We need the front half of a robot torso's housing. Sizes are in mm from the middle of the waist axis, about which the torso bows 60° forward.
- A metal plate's front face is 42 ahead, with four 5.5 holes, open from behind: ±60 across, 92 and 166 up.
- On it sits a round-ended camera, 124 x 29, centred 122 up, its face 69 ahead. A frame 140.8 x 39.8 x 5 surrounds it flush.
- A round-ended light, 101 x 9, sits 229 up.
- Shoulder barrels, 101 across, point 30° ahead of sideways through ±231 across, 87 ahead, 252 up. The arms are already on.
- Hip covers of radius 85 start 90 out.
- The rear half begins at the axis, and 15 ahead from 54 up; 226 wide at 46 up, 274 at 289.
- A collar begins 315 up, dipping to 239 mid-front.

Indoors, hand knocks only; 100 a year for five years.

The shell carries no load but is large and seen from close by, and 500 will be made, so one mould pays. I choose painted ABS with a 3 mm wall (2.5 round the camera's recess) and 1.2° of draft (1° along the collar's dip, 0.8° in the hip cut-outs, 0.6° in the screw pilots, none in the camera's window, which is only 2.5 deep).

Because the arms are on first, the shoulder openings are slots that run out to the rear edge. The shell slides on from the front, with 2.5 to 3.5 mm round each barrel, and 5 at the rear edge. The hip cut-outs have a radius of 88, so 3 mm stays free round the covers.

Left plain, the strip between each shoulder slot and the collar would be too weak for a hand knock. It is 3 mm thick, 9 high at its free rear end and 13 high 35 mm further forward. There, 50 N on the end would give 50 x 35 / (13 x 3² / 6) = 90 MPa, and ABS yields at about 40. So each strip has a rib inside along its upper edge, 1.8 to 2 thick and 12 to 13 deep (9 at the free end), that runs on down along the collar's dip to 55 from the middle. The stress is then highest just past the rib's end, where 50 N put about 3000 N mm on the 60 mm of plain skin between it and the slot: 3000 / (60 x 3² / 6) = 33 MPa.

Four bosses reach back to the plate. They are 8.5 across there and thicken toward the skin, with 3.9 pilots for 4.8 thread-forming screws from behind, so no fixing shows in front. But where they meet the 3 mm skin their own walls are 3.5 thick, which leaves sink marks in front: I have these four spots filled and sanded flat before painting, 2000 in all.

The camera looks through a 126 x 31 window, 1 mm clear all round. Round it lies a 141 x 40 recess, 5 deep from the camera's face, so the frame ends flush. The light's slot has 0.1 mm a side. Half of a 0.3 mm seam is left toward the rear shell.

CAD program (FreeCAD, mm):

```python
"""Chest. The waist axis runs along X through y = -150, z = 846; forward is -Y, and up is Z."""

import math
import FreeCAD as App
import Part
from FreeCAD import Vector

WAIST_Y = -150
WAIST_Z = 846
HIP_R = 85
SHOULDER_X, SHOULDER_Y, SHOULDER_Z, SPLAY = 231, -237, 1098, 30
SHOULDER_R = 51
NECK_Z = 1180
GAP, SEAM = 1, 0.3  # beside parts that turn; between shells
X, Y, Z = Vector(1, 0, 0), Vector(0, 1, 0), Vector(0, 0, 1)
BOSS_PILOT = 3.9


def face(origin, out, x_dir=None):
    """The placement of a plane on a piece; out points away from the metal."""
    out = Vector(out)
    x_dir = Vector(x_dir or (Y if abs(out.x) > 0.999 else X))
    return App.Placement(Vector(origin), App.Rotation(x_dir, out.cross(x_dir), out, "ZXY"))


def placed(shape, at):
    return shape.transformed(at.toMatrix())


def grid(xs, ys):
    return [(x, y) for x in xs for y in ys]


def both(v, middle=0):
    return middle - v, middle + v


def figure(points):
    """A flat outline through (x, y) or (x, y, radius)."""
    edges, ends, arcs = [], [], []
    for k, p in enumerate(points):
        here, r = Vector(*p[:2]), p[2] if len(p) > 2 else 0
        a, b = ((Vector(*q[:2]) - here).normalize() for q in (points[k - 1], points[(k + 1) % len(points)]))
        half = a.getAngle(b) / 2
        back = r / math.tan(half) if r else 0
        ends.append((here + a * back, here + b * back))
        arcs.append(Part.Arc(ends[-1][0], here + (a + b).normalize() * (r / math.sin(half) - r), ends[-1][1]) if r else None)
    for arc, a, b in zip(arcs, ends, ends[1:] + ends[:1]):
        if arc:
            edges.append(arc.toShape())
        if (a[1] - b[0]).Length > 1e-6:
            edges.append(Part.LineSegment(a[1], b[0]).toShape())
    return Part.Face(Part.Wire(edges))


def oblong(x0, x1, y0, y1, r=0):
    return figure([(x0, y0, r), (x1, y0, r), (x1, y1, r), (x0, y1, r)])


def prism(shape, at, length):
    return placed(shape, at).extrude(at.Rotation.multVec(Vector(0, 0, length)))


def spline(points, start, end):
    """A cubic spline through points at parameters 0, 1, 2 ... with these derivatives at its ends."""
    last = len(points) - 1
    q = list(points)
    for _ in range(40):  # each sweep brings the poles at least four times nearer
        q[0] = (points[0] * 3 + start - q[1]) * 0.5
        for i in range(1, last):
            q[i] = (points[i] * 6 - q[i - 1] - q[i + 1]) * 0.25
        q[last] = (points[last] * 3 - end - q[last - 1]) * 0.5
    poles = [points[0], points[0] + start * (1 / 3), *q[1:-1], points[last] - end * (1 / 3), points[last]]
    curve = Part.BSplineCurve()
    curve.buildFromPolesMultsKnots(poles, [4] + [1] * (last - 1) + [4], [float(k) for k in range(last + 1)], False, 3)
    return curve.toShape()


def outline(x, y0, y1, z0, z1, n, mid, slope):
    """The section across X at x: y0 to y1 wide at height mid, z0 to z1 high. n: 2 an ellipse, 6 nearly square. Both halves lean in by slope, the draft."""
    y, half, edges = (y0 + y1) / 2, (y1 - y0) / 2, []
    for high, power in zip((z1 - mid, z0 - mid), n):
        lean = min(slope * abs(high), 0.6 * half)
        turns = [k * math.pi / 200 for k in range(201)]
        rise = [abs(math.sin(t)) ** (2 / power) if 0 < k < 200 else 0 for k, t in enumerate(turns)]
        fine = [Vector(x, y + (half - lean * r) * math.copysign(abs(math.cos(t)) ** (2 / power), math.cos(t)), mid + high * r) for t, r in zip(turns, rise)]
        run = [0]
        for a, b in zip(fine, fine[1:]):
            run.append(run[-1] + (b - a).Length)
        points = [fine[0]]
        for k in range(1, 12):
            s = run[-1] * k / 12
            i = next(i for i in range(200) if run[i + 1] > s)
            points.append(fine[i] + (fine[i + 1] - fine[i]) * ((s - run[i]) / (run[i + 1] - run[i])))
        points.append(fine[-1])
        ways = [Vector(0, -lean, way * high).normalize() * (run[-1] / 12) for way in (1, -1)]
        edges.append(spline(points, *ways))
    return Part.Wire(edges)


def rounded(row, depth, how):
    """Rows that close an end over depth: a "dome", or a disc about "y"."""
    x, y0, y1, z0, z1, n, mid = row
    y, rows = (y0 + y1) / 2, []
    for f in (0.12, 0.2, 0.3, 0.4, 0.5, 0.6, 0.7, 0.8, 0.87, 0.93, 0.97, 0.99, 1):
        rise = abs(depth) * math.sqrt(1 - f * f)
        fy = f if how == "dome" else 1
        rows.append((x + depth - math.copysign(rise, depth), y + (y0 - y) * fy, y + (y1 - y) * fy, mid + (z0 - mid) * f, mid + (z1 - mid) * f, n, mid))
    return rows


def even(rows):
    """Rows at even steps, on curves that pass through the given ones and never overshoot them."""
    flat = [(*r[:5], *(r[5] if isinstance(r[5], tuple) else (r[5], r[5])), r[6]) for r in rows]
    steps = [math.hypot(b[0] - a[0], max(abs(v - u) for u, v in zip(a[1:5], b[1:5]))) for a, b in zip(flat, flat[1:])]
    rates = [[(v - u) / h for u, v in zip(a, b)] for a, b, h in zip(flat, flat[1:], steps)]
    slopes = [rates[0], *([2 * p * q / (p + q) if p * q > 0 else 0 for p, q in zip(a, b)] for a, b in zip(rates, rates[1:])), rates[-1]]
    out, count = [], min(max(round(sum(steps) / 12), 14), 36)
    for i in range(count):
        s, k = i * sum(steps) / (count - 1), 0
        while k < len(steps) - 1 and s > steps[k]:
            s, k = s - steps[k], k + 1
        t, h = s / steps[k], steps[k]
        r = [(1 + 2 * t) * (1 - t) ** 2 * a + t * (1 - t) ** 2 * h * p + t * t * (3 - 2 * t) * b + t * t * (t - 1) * h * q for a, b, p, q in zip(flat[k], flat[k + 1], slopes[k], slopes[k + 1])]
        out.append((*r[:5], (r[5], r[6]), r[7]))
    return out


def body(rows, at, wall, start, end, draft):
    """A smooth solid along at's X through rows (x, y0, y1, z0, z1, n, mid). With wall: the room inside it. start, end: (depth, how) close an end."""
    slope = lambda k, i: (rows[min(k + 1, len(rows) - 1)][i] - rows[max(k - 1, 0)][i]) / (rows[min(k + 1, len(rows) - 1)][0] - rows[max(k - 1, 0)][0])
    rows = [(r[0], *(r[i] + wall * math.hypot(1, slope(k, i)) * (1 if i % 2 else -1) for i in range(1, 5)), *r[5:]) for k, r in enumerate(rows)]
    for way, (depth, how) in ((1, start), (-1, end)):
        first, rest = (rows[0], rows[1:]) if way > 0 else (rows[-1], rows[-2::-1])
        first = (first[0] + way * wall, *first[1:])
        rows = (rounded(first, way * max(depth - wall, 1), how) + rest)[::way]
    sections = [placed(outline(*r, math.tan(math.radians(draft))), at) for r in even(rows)]
    return Part.makeLoft(sections, True, False, False, 8)


UP = face((0, 0, 0), Y, Z)
DRAFT = 1.2
LEAN = math.tan(math.radians(DRAFT))
J1_FACE = 145
HIP_IN = 90
PLATE_FRONT = -187
CARRIER_T = 5
TORSO_WALL, SPLIT_Y, COLLAR_Z, WAY_R = 3, -165, 1161, SHOULDER_R + 2
CAMERA_W = 124
CAMERA_H = 29
CAMERA_D = 27
CHEST_CAMERA_Z = 968
BAR_Z = 1075
CARRIER_ZS = (938, 1012)
CHEST_POST_X = 60
TORSO_ROWS = [(WAIST_Z - HIP_R, -113, 113, -235, -65, 9, WAIST_Y), (856, -113, 113, -235, -65, 8, WAIST_Y), (892, -113, 113, -237, -65, (5.4, 3.6), SPLIT_Y), (932, -115.5, 115.5, -239, -64, (4.5, 2.6), SPLIT_Y),
              (990, -123, 123, -245, -62, (4.5, 2.1), SPLIT_Y), (1050, -132, 132, -251, -60, (4.5, 1.9), SPLIT_Y), (1100, -136, 136, -253, -60, (4.5, 1.85), SPLIT_Y),
              (1135, -137, 137, -250, -60, (4.5, 1.85), SPLIT_Y), (NECK_Z, -137, 137, -245, -60, (4.5, 1.85), SPLIT_Y)]
COLLAR_FRONT, COLLAR_BACK = [(32, 1087, 14), (94, COLLAR_Z, 60)], [(55, 1142, 8), (72, COLLAR_Z, 8)]  # half of its lower edge
CHEST_POSTS = grid(both(CHEST_POST_X), CARRIER_ZS)
RIB_SHIFT = 0.84, -1.8  # of the rib's underside from the collar's edge, sideways and up: 1.8 thick on the level and along the dip
RIB_PLAN = [(54, -275), (150, -275), (150, -160), (127, -160), (110, -188), (78, -213.5), (55.5, -226)]  # the left one from above; it runs out through the skin


def front(y):
    """A face that looks forward: its points are (x, z)."""
    return face((0, y, 0), -Y, X)


def stadium(w, h, z=0):
    return oblong(-w / 2, w / 2, z - h / 2, z + h / 2, h / 2)


def mount_plane(side):
    """The face inside the torso on which a shoulder barrel is mounted, square to the barrel's axis; its x is upward."""
    splay = math.radians(SPLAY)
    out = Vector(side * math.cos(splay), -math.sin(splay), 0)
    return face(Vector(side * SHOULDER_X, SHOULDER_Y, SHOULDER_Z) - out * J1_FACE, out, Z)


def torso_skin(wall=0):
    z = WAIST_Z - HIP_R + wall + 1  # the drum's bottom is a flat V, as draft
    keel = figure([(WAIST_Y + run, z + abs(run) * LEAN) for run in (-30, 0, 30)] + [(WAIST_Y + 30, 700), (WAIST_Y - 30, 700)])
    return body(TORSO_ROWS, UP, wall, start=(HIP_R, "y"), end=(22, "dome"), draft=DRAFT).cut(prism(keel, face((-150, 0, 0), X), 300))


def hip_ways():
    """What the hip covers take from the shells; it opens toward the back by 0.8 degrees, as draft."""
    r, rise = HIP_R + 3, math.tan(math.radians(0.8))
    profile = lambda side: figure([(0, -110 * side), (200, -110 * side), (200, (r + (200 - r) * rise) * side), (0, (r - r * rise) * side, r)])
    return [prism(profile(side), face((side * (HIP_IN - GAP), WAIST_Y - r, WAIST_Z), (side, rise, 0), (-side * rise, 1, 0)), 90) for side in (1, -1)]


def shoulder_ways():
    """The holes for the shoulders. In the chest they run out to the back, so that it goes on over them."""
    wide = lambda s: WAY_R + s * 2 * LEAN
    profile = lambda side: figure([(way * wide(s), -side * s, r) for way, s, r in ((1, -WAY_R, WAY_R - 2.3), (1, 90, 0), (-1, 90, 0), (-1, -WAY_R, WAY_R - 2.3))])
    inward = App.Placement(Vector(0, 0, -22), App.Rotation())
    return [prism(profile(side), mount_plane(side) * inward, 110) for side in (1, -1)]


def collar_zone(gap):
    """Its lower edge falls from the split to the front and to the back, as draft for the shells."""
    def rim(line, y):
        drop = gap + 1.3 * LEAN * abs(y - SPLIT_Y)
        half = [(x, z - drop, r) for x, z, r in [*line, (170, COLLAR_Z, 0)]] + [(170, 1200, 0)]
        return placed(figure(half + [(-x, z, r) for x, z, r in half[::-1]]).OuterWire, front(y))

    fore, aft = (Part.makeLoft([rim(line, SPLIT_Y), rim(line, y)], True, True) for line, y in ((COLLAR_FRONT, -270), (COLLAR_BACK, -45)))
    return fore.fuse(aft)


def chest_zone(gap):
    return prism(figure([(-290, 700), (WAIST_Y + gap, 700), (WAIST_Y + gap, 860), (SPLIT_Y + gap, 900), (SPLIT_Y + gap, 1230), (-290, 1230)]), face((-190, 0, 0), X), 380)


def collar_ribs():
    """Where the core leaves a rib under the collar's edge, to stiffen the strip over each shoulder."""
    plan = lambda side: figure([(side * x, y) for x, y in RIB_PLAN][::side])
    return [prism(plan(side), face((0, 0, 1090), Z), 100).common(collar_zone(SEAM).translated(Vector(side * RIB_SHIFT[0], 0, RIB_SHIFT[1]))) for side in (1, -1)]


def flared(w, h, z, y):
    """A stadium that widens by the draft from y to the front."""
    return Part.makeLoft([placed(stadium(w + 2 * run * LEAN, h + 2 * run * LEAN, z).OuterWire, front(y - run)) for run in (0, 55)], True, True)


def cone(d, at, point, length=65, lean=LEAN):
    circles = [Part.Wire([Part.makeCircle(d / 2 + run * lean, Vector(*point, run))]) for run in (0, length / 2, length)]
    return Part.makeLoft([placed(circle, at) for circle in circles], True, False, False, 8)


def light_bar(play):
    return flared(101 + play, 9 + play, BAR_Z, -225)


CHEST_WINDOW_Y = PLATE_FRONT - CARRIER_T - CAMERA_D


def chest_form():
    """The chest as a solid lump, and the room that the mould's core takes from it."""
    at, floor = front(PLATE_FRONT - CARRIER_T), CHEST_WINDOW_Y + 5
    window = prism(stadium(CAMERA_W + 2, CAMERA_H + 2, CHEST_CAMERA_Z), front(floor + 2.5), 10)
    bosses = [cone(8.5, at, point).cut(cone(BOSS_PILOT, at, point, 70, -LEAN / 2)) for point in CHEST_POSTS]
    lump = torso_skin().cut([collar_zone(SEAM), flared(141, 40, CHEST_CAMERA_Z, floor).fuse(window), light_bar(0.2)])
    room = torso_skin(TORSO_WALL).cut([flared(146, 45, CHEST_CAMERA_Z, floor + 2.5), *bosses, *collar_ribs()])
    return lump, room.fuse([*hip_ways(), *shoulder_ways()])


lump, room = chest_form()
result = lump.common(chest_zone(-SEAM / 2)).cut(room).removeSplitter()
Part.show(result)
```
